Each drive wheel of an indoor robot trails on a swinging arm. Design the arm; 6,000 are needed a year, for left and right sides.

Datum: the wheel axle's axis, at the arm's middle plane; x forward, z up.

- Axle: 15 mm, fixed, with a flat to 13 mm underneath, from 12 mm inboard to 10 mm outboard. A separate bar presses up on the flat with two M6 screws, 15 mm fore and aft. Peak torque 15 N m.
- Pivot at x 126, z 27.5: two flanged bushes, 18 mm outside, 8 mm long under flanges 24 x 1. The journal is 20.4 mm long, between a collar of 25 mm and a washer of 24 mm; 0.4 mm of float is wanted.
- Damper: an M6 screw at x -80, z 43.5, entering from inboard; 190 N.
- Rubber stops at x -105, with faces at z 18.5 and 84.5, end a swing of 4.6 degrees each way.
- Free width: 15 mm inboard, 19 mm outboard.
- Wheel load 190 N, 42 mm outboard. Toe and camber must hold.

One arm can serve both sides if it is symmetrical about its middle plane, so I draw it that way.

It is laser cut from 20 mm S235. The loads are small; the thickness comes from the M6 clamp threads, which keep 7 mm of steel on either side, and from the length of the axle's seat.

Both seats, 18 H7 and 15 H7, are reamed in one set-up, so wheel axle and pivot stay parallel. The underside is milled afterwards, 5 mm below the axle's centre. That opens the seat by 11.2 mm: too narrow for the axle to drop out, while its flat stands 0.5 mm proud for the clamp bar.

Round the pivot the arm is spot-faced to 18 mm. With two 1 mm flanges on a 20.4 mm journal, 0.4 mm of float remains, whatever the raw plate measures.

The tail is 29 mm high, which leaves 18.5 mm to each stop. At 231 mm from the pivot that is 4.6 degrees.

The part in CadQuery (millimetres):

```python
"""Suspension arm. Drawn about its middle plane, so that one piece serves both sides. Here z = 0 is the floor, 82.5 below the axle's axis. The seats of bush and axle are reamed in one set-up, which fixes toe and camber."""

import math
import cadquery as cq

SIDES = (1, -1)  # left, right
PLATE_Z = 80
PLATE_T = 6
DECK_Z = 182
PLATE_TOP = PLATE_Z + PLATE_T
WHEEL_D = 165
AXLE_Z = WHEEL_D / 2
AXLE_D = 15
AXLE_FLAT = 5.5
ARM_T = 20
ARM_SWING = 4.6
PIVOT = (126, 110)
HUB_T, HUB_D, HUB_R = 18, 26, 16  # the arm's spot-faced hub, and the arm round it
CLAMP_PITCH = 30
CLAMP_L = 44
CLAMP_GAP = 0.5
CLAMP_Z = AXLE_Z - AXLE_FLAT
SOLE_Z = CLAMP_Z + CLAMP_GAP  # the arm's milled underside, out of which the axle's flat stands
BUFFER_X, BUFFER_H = -105, 15
SHOCK_LOW = (-80, 126)
BUSH_D, ARM_THREAD, RUN_OUT = 18, 16, 3  # RUN_OUT: drilled past a blind thread


def arm_corners():
    """The corners (x, z, radius) of the arm's outline, anticlockwise."""
    (x, z), half, travel = PIVOT, CLAMP_L / 2, (PIVOT[0] - BUFFER_X) * math.sin(math.radians(ARM_SWING))
    low, high = PLATE_TOP + BUFFER_H + travel, DECK_Z - BUFFER_H - travel
    boss = [(-half, 90, 6), (-half, SOLE_Z, 0), (half, SOLE_Z, 0), (half, z - HUB_R, 10)]
    tail = [(-85, high, 20), (-117, high, 3), (-117, low, 3), (-94, low, 4), (-88, 115, 6)]
    return [*boss, (x + HUB_R, z - HUB_R, HUB_R - 1), (x + HUB_R, z + HUB_R + 1, HUB_R - 1), (-15, 118, 60), *tail]


corners = arm_corners()
arm = cq.Workplane("XZ").polyline([(x, z) for x, z, r in corners]).close().extrude(ARM_T / 2, both=True)
for x, z, r in corners:
    if r:
        arm = arm.edges("|Y").edges(cq.selectors.NearestToPointSelector((x, 0, z))).fillet(r)

for d, spot in ((BUSH_D, PIVOT), (AXLE_D, (0, AXLE_Z)), (6, SHOCK_LOW)):  # 18 H7, 15 H7, M6
    arm = arm.cut(cq.Workplane("XZ").center(*spot).circle(d / 2).extrude(ARM_T, both=True))

for s in SIDES:
    spot_face = cq.Workplane("XZ", origin=(PIVOT[0], s * HUB_T / 2, PIVOT[1])).circle(HUB_D / 2).extrude(-s * ARM_T)
    arm = arm.cut(spot_face)

sole = cq.Workplane("XY", origin=(0, 0, SOLE_Z)).pushPoints([(s * CLAMP_PITCH / 2, 0) for s in SIDES])
arm = arm.cut(sole.circle(3).extrude(ARM_THREAD))  # M6
arm = arm.cut(sole.circle(2.5).extrude(ARM_THREAD + RUN_OUT))

result = arm
```
